This end piece joins a servo motor to its machine and holds the shaft's front bearing. Positions are from the shaft axis and the mounting face. Angles run anticlockwise from the right-hand horizontal, seen from the machine.

- Machine: flange 100 square, 130 across corners; four M6 screws on a 115 circle at 45°; pilot 95 h7, 3 high. Nothing may stand ahead of the pilot.
- Frame: end face 10 behind; bore 91, 6.5 deep; four M5 threads on a 106 circle, the first at 57°.
- Bearing 30 × 62 × 16, front face 8 behind. A steel ring, 86 outside and 4 thick, clamps it from the rear by three M4 threads on a 77 circle at 30°, 150° and 270°. The M4 × 25 screws come from the front, each with an aluminium sealing ring, 7.9 outside and 1 thick, under its head to keep water out of the hole.
- Shaft seal 45 × 7, from 1.5 ahead to 5.5 behind.
- Bearing load 980 N radial, 430 N forward.
- Bearing seat coaxial within 0.025 with the surface that centres the piece in the frame.
- Up to 125 °C, IP67.
- 5,000 a year.

At 5,000 a year a die pays, so I cast it in A380 and turn its faces and seats. The bearing seat is 61.985 mm, a light press. Over 100 K aluminium outgrows the ring by 0.06 mm, so the clamp ring has to hold it. The hub therefore ends 0.2 mm short of the bearing's rear face, and the ring bears on the bearing first.

Three ribs, 9.5 mm wide at the root, brace the hub and carry the clamp screws. The back is cored out and the front has twelve pockets between ribs, which leaves a web of 2.5 mm outside the hub instead of a thick slab that would cast porous.

The spigot is 90.98 mm across and 5.5 mm long, with a groove for a 1.5 mm O-ring. The M5 counterbores are 5.4 mm deep, so the heads lie below the mounting face. The ears are 7 mm thick. The mounting face's outline is chamfered by 0.3 mm and the front mouths of the screw holes by 0.2 mm. The ears' rear edges, the outline at the frame and the mouths of the twelve pockets, where the front is turned, are still sharp as drawn; the drawing must call for them to be broken by 0.3 mm.

The model, in build123d:

```python
"""Front bracket."""

import math
from build123d import *

FRAME_FRONT_Z = -10
STOCK = 0.5  # on faces that are machined
DRAFT = 1.5
DEEP_DRAFT = 1
CORE_DRAFT = 3
CAST_R = 2
FLOOR_R = 0.8
FRAME_SIDE_CORES = ((43, 27.7, 8.5), (45.6, 17.6, 4.5), (45.6, -17.2, 4.5))  # x, y and diameter of the blind holes that core out each side of the body, from the face that meets the frame
FRONT_CORES_L = 5
THREADS = {3: (2.5, 0.5, 3.4), 4: (3.3, 0.7, 4.5), 5: (4.2, 0.8, 5.5), 8: (6.8, 1.25, 9)}
SPIGOT_L = 5.5
BRACKET_PLAY = 0.02  # H7/js6: the spigot centres the shaft's front bearing in the frame
FRONT_REGISTER_D = 91
LEAD_IN = 0.5
O_GROOVE_W = 2
O_GROOVE_DEPTH = 1.2
O_GROOVE_AT = 1.5  # from the spigot's shoulder
FLANGE = 100
FLANGE_CORNER_D = 130
FLANGE_CORNER_R = 7
EAR_T = 7
EDGE_BREAK, MOUTH_BREAK = 0.3, 0.2  # round the mounting face, and at the mouths of its holes and counterbores
WAIST = 69  # width of the body's sides, between the corner notches
MOUNT_PCD = 115
MOUNT_HOLE_D = 7
PILOT_D = 94.98
PILOT_H = 3
RIM_D = 89
FACE_Z = 2.2
POCKET_OD = 82
POCKET_ID = 53
POCKET_FLOOR_Z = -3
POCKET_DRAFT = 5
RIB_W = 3.5
RIB_PITCH = 30
SMALL_POCKET_W = 9.5
TIE_PCD = 106
TIE_ANGLE = 57
TIE_BORE_D = 9.5
TIE_SEAT_Z = -5.4
RETAINER_PCD = 77
RETAINER_ANGLE = 30
RETAINER_BORE_D = 8.5
RETAINER_SEAT_Z = -4
RETAINER_RIB_W = 9.5
RETAINER_LEAD_L, TIE_LEAD_L = 10, 2.5  # cored part of the screw holes
FRONT_HUB_D = 70
FRONT_CORE_D = 85
FRONT_CORE_Z = -5.5
SEAL_OD = 45
SEAL_W = 7
SEAL_Z = 1.5
SEAL_STOP_D = 41
FRONT_BEARING = (30, 62, 16, 40.3, 9.5)  # 6206
FRONT_BEARING_Z = -8
FRONT_SEAT_D = FRONT_BEARING[1] - 0.015  # M7, since aluminium outgrows the ring; the retainer keeps it from creeping
BEARING_RELIEF_D = 54
BEARING_RELIEF_L = 1
RETAINER_OD = 86
RETAINER_NIP = 0.2  # the bearing stands this far out of its hub, and the screws spring the retainer down onto the ribs
FRONT_BEARING_BACK_Z = FRONT_BEARING_Z - FRONT_BEARING[2]
FRONT_HUB_Z = FRONT_BEARING_BACK_Z + RETAINER_NIP


def polar(radius, angle):
    return radius * math.cos(math.radians(angle)), radius * math.sin(math.radians(angle))


def rotated(point, angle):
    cos, sin = polar(1, angle)
    return point[0] * cos - point[1] * sin, point[0] * sin + point[1] * cos


def circle_of(pcd, count, start):
    return [polar(pcd / 2, start + 360 * k / count) for k in range(count)]


def lean(height, angle):
    return abs(height) * math.tan(math.radians(angle))


MOUNT_HOLES = circle_of(MOUNT_PCD, 4, 45)
TIE_HOLES = circle_of(TIE_PCD, 4, TIE_ANGLE)
RETAINER_HOLES = circle_of(RETAINER_PCD, 3, RETAINER_ANGLE)


def turned(profile):
    """The solid of revolution about z of a closed (radius, z) outline."""
    with BuildPart() as solid:
        with BuildSketch(Plane.XZ):
            with BuildLine():
                Polyline(*profile, close=True)
            make_face()
        revolve(axis=Axis.Z)
    return solid.part


def drafted(outline, start, end, angle, end_r=0):
    """A prism from z = start to z = end that narrows by the draft angle; end_r rounds its far end."""
    with BuildPart() as prism:
        pull = (0, 0, math.copysign(1, end - start))
        extrude(Pos(0, 0, start) * outline, amount=abs(end - start), dir=pull)
        draft([face for face in prism.faces() if abs(face.normal_at().Z) < 0.5], Plane((0, 0, start), z_dir=pull), angle)
        if end_r:
            fillet(prism.faces().sort_by(Axis((0, 0, 0), pull))[-1].edges(), end_r)
    return prism.part


def cored_counterbore(bore_d, depth, hole_d, lead):
    """A stepped core pin from z = 0 downward, which leaves stock for the counterbore and the drill."""
    bore_r, hole_r = (bore_d - STOCK) / 2, (hole_d - STOCK) / 2
    return turned([(0, 0), (bore_r, 0), (bore_r - lean(depth, 2 * CORE_DRAFT), -depth), (hole_r, -depth), (hole_r - lean(lead, CORE_DRAFT), -depth - lead), (0, -depth - lead)])


def core_pins(pins, start, end):
    """Drafted round pins from z = start to z = end, the same on all four sides."""
    with BuildPart() as cores:
        for x, y, d in pins:
            pin = turned([(0, start), (d / 2, start), (d / 2 - lean(end - start, CORE_DRAFT), end), (0, end)])
            with Locations(*[rotated((x, y), 90 * side) for side in range(4)]):
                add(pin)
    return cores.part


def spigot_profile(register_d, shoulder_z, way, play=BRACKET_PLAY):
    """A spigot's outside from its tip to its shoulder, with lead-in and O-ring groove; way is +1 if it points to +z."""
    r, floor = (register_d - play) / 2, register_d / 2 - O_GROOVE_DEPTH
    steps = [(r - LEAD_IN, SPIGOT_L), (r, SPIGOT_L - LEAD_IN), (r, O_GROOVE_AT + O_GROOVE_W), (floor, O_GROOVE_AT + O_GROOVE_W), (floor, O_GROOVE_AT), (r, O_GROOVE_AT), (r, 0)]
    return [(radius, shoulder_z + way * z) for radius, z in steps]


def spigot_cut(register_d, shoulder_z, way, play=BRACKET_PLAY):
    """What the lathe takes off a spigot and off the face round it."""
    profile = spigot_profile(register_d, shoulder_z, way, play)
    beyond = shoulder_z + way * (SPIGOT_L + 2 * STOCK)
    return turned([(profile[0][0] - LEAD_IN * 2, beyond), *profile[1:], (FLANGE, shoulder_z), (FLANGE, beyond)])


def cross_outline(across):
    """The body's envelope: a square whose corners are notched for the mounting screws."""
    with BuildSketch() as outline:
        Rectangle(across, WAIST)
        Rectangle(WAIST, across)
        fillet(outline.vertices(), CAST_R - STOCK)
    return outline.sketch


def front_pockets():
    """One of the three groups of four pockets between radial ribs."""
    with BuildSketch() as group:
        Circle(POCKET_OD / 2)
        Circle(POCKET_ID / 2, mode=Mode.SUBTRACT)
        edge = RIB_W / 2 + SMALL_POCKET_W
        apex = -edge / math.sin(math.radians(RIB_PITCH))
        x, y = polar(FLANGE, RIB_PITCH)
        Polygon((apex, 0), (apex + x, -y), (apex + x, y), align=None, mode=Mode.INTERSECT)
        with PolarLocations(FLANGE / 4, 3, -RIB_PITCH, 2 * RIB_PITCH, endpoint=True):
            Rectangle(FLANGE / 2, RIB_W, mode=Mode.SUBTRACT)
        fillet(group.vertices(), CAST_R)
    return group.sketch


FRONT_BORE = [  # from the hub's end to the seal's stop
    (FRONT_SEAT_D / 2 + LEAD_IN, FRONT_HUB_Z), (FRONT_SEAT_D / 2, FRONT_HUB_Z + LEAD_IN),
    (FRONT_SEAT_D / 2, FRONT_BEARING_Z), (BEARING_RELIEF_D / 2, FRONT_BEARING_Z),
    (BEARING_RELIEF_D / 2, FRONT_BEARING_Z + BEARING_RELIEF_L), (SEAL_STOP_D / 2, FRONT_BEARING_Z + BEARING_RELIEF_L), (SEAL_STOP_D / 2, SEAL_Z - SEAL_W)]
SEAL_BORE = [  # from the pilot's rim to the seal's stop
    (RIM_D / 2, PILOT_H), (RIM_D / 2 - (PILOT_H - FACE_Z), FACE_Z), (SEAL_OD / 2 + LEAD_IN, FACE_Z), (SEAL_OD / 2, FACE_Z - LEAD_IN),
    (SEAL_OD / 2, SEAL_Z - SEAL_W), (SEAL_STOP_D / 2, SEAL_Z - SEAL_W)]
PILOT = [(PILOT_D / 2 - LEAD_IN, PILOT_H), (PILOT_D / 2, PILOT_H - LEAD_IN), (PILOT_D / 2, 0)]
FRONT_WAIST_Z = SEAL_Z - SEAL_W + STOCK  # where the two die halves meet in the bore


def front_bracket_casting():
    spigot_r, spigot_z = FRONT_REGISTER_D / 2 + STOCK, FRAME_FRONT_Z - SPIGOT_L
    hub_z, face_z = FRONT_HUB_Z - STOCK, FACE_Z + STOCK
    with BuildPart() as casting:
        with BuildSketch(mode=Mode.PRIVATE) as flange:
            Rectangle(FLANGE, FLANGE)
            Circle(FLANGE_CORNER_D / 2, mode=Mode.INTERSECT)
            fillet(flange.vertices(), FLANGE_CORNER_R)
        add(drafted(flange.sketch, STOCK, -EAR_T, DRAFT))
        add(drafted(cross_outline(FLANGE - 2 * lean(EAR_T + STOCK, DRAFT)), -EAR_T, FRAME_FRONT_Z - STOCK, DRAFT))
        # pilot and spigot
        add(turned([(0, face_z), (RIM_D / 2 - 2 * STOCK, face_z), (RIM_D / 2, PILOT_H + STOCK), (PILOT_D / 2 + STOCK, PILOT_H + STOCK), (PILOT_D / 2 + STOCK + lean(PILOT_H, CORE_DRAFT), STOCK),
                    (spigot_r + lean(SPIGOT_L, CORE_DRAFT), STOCK), (spigot_r + lean(SPIGOT_L, CORE_DRAFT), FRAME_FRONT_Z - STOCK), (spigot_r, spigot_z), (0, spigot_z)]))
        # the back is cored out, and the bearing hub stands in it on three ribs
        with BuildSketch(Plane.XY.offset(spigot_z)):
            Circle(FRONT_CORE_D / 2)
        extrude(amount=FRONT_CORE_Z - spigot_z, taper=CORE_DRAFT, mode=Mode.SUBTRACT)
        with BuildSketch(mode=Mode.PRIVATE) as hub:
            Circle(FRONT_HUB_D / 2 + STOCK)
            with PolarLocations(RETAINER_OD / 4 + STOCK / 2, 3, RETAINER_ANGLE):
                Rectangle(RETAINER_OD / 2 + STOCK, RETAINER_RIB_W)
            fillet(hub.vertices(), CAST_R - STOCK)
        add(drafted(hub.sketch, FRONT_CORE_Z, hub_z, 2 * DEEP_DRAFT))
        seat_r, seal_r, stop_r = FRONT_BEARING[1] / 2 - STOCK, SEAL_OD / 2 - STOCK, SEAL_STOP_D / 2 - STOCK
        relief_z, relief_r = FRONT_BEARING_Z + BEARING_RELIEF_L - STOCK, BEARING_RELIEF_D / 2 - STOCK
        add(turned([(0, face_z), (seal_r, face_z), (seal_r - lean(SEAL_W, CORE_DRAFT), FRONT_WAIST_Z), (stop_r - STOCK / 2, FRONT_WAIST_Z), (stop_r, relief_z),
                    (relief_r - STOCK, relief_z), (relief_r, FRONT_BEARING_Z - STOCK), (seat_r - lean(FRONT_BEARING[2], 2 * DEEP_DRAFT), FRONT_BEARING_Z - STOCK), (seat_r, hub_z), (0, hub_z)]), mode=Mode.SUBTRACT)
        for pocket in front_pockets().faces():
            with PolarLocations(0, 3, RETAINER_ANGLE + 60):
                add(drafted(pocket, face_z, POCKET_FLOOR_Z, POCKET_DRAFT, FLOOR_R), mode=Mode.SUBTRACT)
        with Locations(*[(x, y, face_z) for x, y in RETAINER_HOLES]):
            add(cored_counterbore(RETAINER_BORE_D, FACE_Z - RETAINER_SEAT_Z, THREADS[4][2], RETAINER_LEAD_L), mode=Mode.SUBTRACT)
        with Locations(*[(x, y, STOCK) for x, y in TIE_HOLES]):
            add(cored_counterbore(TIE_BORE_D, -TIE_SEAT_Z, THREADS[5][2], TIE_LEAD_L), mode=Mode.SUBTRACT)
        add(core_pins(FRAME_SIDE_CORES, FRAME_FRONT_Z - STOCK, FRAME_FRONT_Z - STOCK + FRONT_CORES_L), mode=Mode.SUBTRACT)
    return casting.part


top = PILOT_H + 2 * STOCK
with BuildPart() as bracket:
    add(front_bracket_casting())
    # turned: mounting face, pilot, seal bore, bearing seat, hub's end and spigot
    below = FRONT_HUB_Z - 2 * STOCK
    add(turned([(0, top), (FLANGE, top), (FLANGE, 0), *PILOT[::-1], *SEAL_BORE, *FRONT_BORE[-2::-1], (FLANGE, FRONT_HUB_Z), (FLANGE, below), (0, below)]), mode=Mode.SUBTRACT)
    add(spigot_cut(FRONT_REGISTER_D, FRAME_FRONT_Z, -1), mode=Mode.SUBTRACT)
    with Locations(*MOUNT_HOLES):
        Hole(MOUNT_HOLE_D / 2)
    with Locations(*TIE_HOLES):
        CounterBoreHole(THREADS[5][2] / 2, TIE_BORE_D / 2, -TIE_SEAT_Z)
    with Locations(*[(x, y, FACE_Z) for x, y in RETAINER_HOLES]):
        CounterBoreHole(THREADS[4][2] / 2, RETAINER_BORE_D / 2, FACE_Z - RETAINER_SEAT_Z)
    # the mounting face's outline and the front mouths of the screw holes are broken
    chamfer(bracket.faces().filter_by(Plane.XY).filter_by_position(Axis.Z, -EDGE_BREAK, EDGE_BREAK)[0].outer_wire().edges(), EDGE_BREAK)
    circles = bracket.edges().filter_by(GeomType.CIRCLE).filter_by_position(Axis.Z, -EDGE_BREAK, PILOT_H)
    chamfer([edge for edge in circles if round(2 * edge.radius, 2) in (MOUNT_HOLE_D, TIE_BORE_D, RETAINER_BORE_D)], MOUTH_BREAK)

result = bracket.part
```
